This is the bottom plate of a cargo drone's body. It carries the load hook and closes the bay under the battery. Origin at the hook's centre, x left, y aft, in mm.

- Side walls: inner faces at x = ±73.5. Rear wall: front face at y = 169.8. The battery slides out over the front edge.
- Two battery rails, on top, from y = −112 to 36: M3 threads at x = ±68.5, y = −92, −38 and 16. Beside them the battery's guides pass 1 mm above the plate; its underside is 8 mm up.
- Two wall cleats, on top: M3 threads at x = ±69.5, y = 144.5 and 154.5.
- Hook, below: four M4 on a 50 square; 50 N hanging.
- Rangefinder, on top: M3 at (±18, 128), with two 9 mm lenses at (±6, 128) looking down.
- Cable grommet for a 20 hole at (−45, 72). Aerial with a 6 mm stud, 7 long, at (−30, 152).
- Rain and dust; 150 a year.

Everything here mounts on one plane, so a flat plate does the job: 2 mm phenolic laminate, drilled and routed, 147 x 282 mm. It fills the width between the walls and stops 0.8 mm short of the rear one.

The hook sets the thickness. Each row of bolts takes 25 N, 43.5 mm from the rail screws, which is 1,090 N mm. If only the 50 mm strip between the bolts carried it, less the holes, the stress would be 36 MPa, under the laminate's lasting 50. Two millimetres also leaves the aerial's stud room for its nut.

Rail, cleat and rangefinder screws go in from below. The hook's go in from above, where their 2.2 mm heads fit under the battery. M3 holes are 3.4 and M4 holes 4.5, so that rails, cleats and hook can settle before they are tightened. One 26 x 12 window serves both lenses, with 1.5 mm or more round them. The outer corners have a 1.6 radius.

The model, in CadQuery:

```python
"""Floor."""

import cadquery as cq

CLEAR = {2: 2.4, 2.5: 2.9, 3: 3.4, 4: 4.5}
SIDES = (1, -1)
HALF_WIDTH = 75
PANEL_T = 1.5
DECK_T = 2
INSIDE = HALF_WIDTH - PANEL_T
BAY_FRONT = -113
BAY_BACK = 171
CLEAT = 8
CLEAT_DECK = 5
CLEAT_X = INSIDE - CLEAT / 2
FLOOR_CLEAT_Y = 149.5
RAIL_W = 10
RAIL_Y = -38
RAIL_FLOOR = (-54, 0, 54)
RAIL_X = INSIDE - RAIL_W / 2
GROMMET_HOLE = 20
FLOOR_GROMMET = (-45, 72)
HOOK_BOLTS = [(s * 25, t * 25) for s in SIDES for t in SIDES]
AERIAL_STUD = (6, 7)
LOWER_AERIAL = (-30, 152)
RANGER_Y = 128
RANGER_SCREW = 18
RANGER_WINDOW = (26, 12)

CLEAT_HOLES = [(s * CLEAT_X, FLOOR_CLEAT_Y + t * CLEAT_DECK) for s in SIDES for t in SIDES]
RAIL_HOLES = [(s * RAIL_X, RAIL_Y + y) for s in SIDES for y in RAIL_FLOOR]
RANGER_HOLES = [(s * RANGER_SCREW, RANGER_Y) for s in SIDES]

window = (
    cq.Workplane("XY")
    .center(0, RANGER_Y)
    .rect(*RANGER_WINDOW)
    .extrude(DECK_T)
    .edges("|Z")
    .fillet(4)
)

floor = (
    cq.Workplane("XY")
    .center(0, (BAY_FRONT + BAY_BACK - 2) / 2)
    .rect(2 * INSIDE, BAY_BACK - 2 - BAY_FRONT)
    .extrude(DECK_T)
    .edges("|Z")
    .fillet(1.6)
    .faces(">Z")
    .workplane(origin=(0, 0, DECK_T))
    .pushPoints(RAIL_HOLES + CLEAT_HOLES + RANGER_HOLES)
    .hole(CLEAR[3])
    .pushPoints(HOOK_BOLTS)
    .hole(CLEAR[4])
    .pushPoints([FLOOR_GROMMET])
    .hole(GROMMET_HOLE)
    .pushPoints([LOWER_AERIAL])
    .hole(AERIAL_STUD[0] + 0.5)
    .cut(window)
)

result = floor
```
